- Upright between a robot's foot plate and the plate that carries both its arms. Datum: middle of its lower end, y toward the robot's back.
- Foot plate: steel, 10 mm. Head plate: steel, 190 by 150 mm, its underside 340 mm up, with a 50 mm hole in the middle for wires.
- Worst moment 200 N m. The hands work up to 1 m ahead of the column, and its bending may move them by 0.2 mm at most.
- Wires for both arms and the head's LED strip enter from the back, 90 mm up, through a rubber guard made for a 25 mm hole, and leave at the top.
- Two light sheet brackets for the skin lie on the front and the back, each with two M5 screws at x = ±18, 262 mm up.
- Dry, hidden inside the body. Needed: 60 a year.

Stiffness settles this piece, and wires must run inside it, so it is a square tube: 100 by 100 by 5 mm in S235, bought as stock, sawn to 340 mm and drilled.

With its rounded corners, its second moment of area is about 2.71 million mm4. Under 200 N m the top tips by 200,000 × 340 / (210,000 × 2.71 million) = 0.00012 rad, which moves a hand by 0.12 mm. A 60 by 3 mm tube would allow about 0.9 mm. Stress is no concern, at under 5 MPa.

Steel welds straight to the plates at both ends, and the whole stand is powder-coated afterwards. The flat faces seat the brackets without packing, and the 5 mm wall takes M5 threads directly, about six turns, enough for light covers. The single 25 mm wire hole is in the back wall.

The model, in CadQuery:

```python
"""Column. The middle of its lower end, the brief's datum, lies at (0, -40, 10): the origin is on the foot plate's underside, 40 mm behind the column's middle."""

import cadquery as cq

STAND_THICK = 10
COLUMN, COLUMN_WALL, COLUMN_Y, COLUMN_TOP, COLUMN_WAY, COLUMN_WAY_Z = 100, 5, -40, 350, 25, 100
BRACKET_SCREWS = 18
HIGH_FOOT = 290

back = COLUMN_Y + COLUMN / 2

column = (
    cq.Workplane("XY", origin=(0, COLUMN_Y, STAND_THICK))
    .rect(COLUMN, COLUMN)
    .extrude(COLUMN_TOP - STAND_THICK)
    .edges("|Z")
    .fillet(2 * COLUMN_WALL)
    .faces("|Z")
    .shell(-COLUMN_WALL)
)

brackets = (
    cq.Workplane("XZ", origin=(0, back, 0))
    .pushPoints([(x * BRACKET_SCREWS, HIGH_FOOT - 18) for x in (-1, 1)])
    .circle(5 / 2)
    .extrude(COLUMN)
)
way = (
    cq.Workplane("XZ", origin=(0, back, COLUMN_WAY_Z))
    .circle(COLUMN_WAY / 2)
    .extrude(COLUMN_WALL + 1)
)

result = column.cut(brackets).cut(way)
```
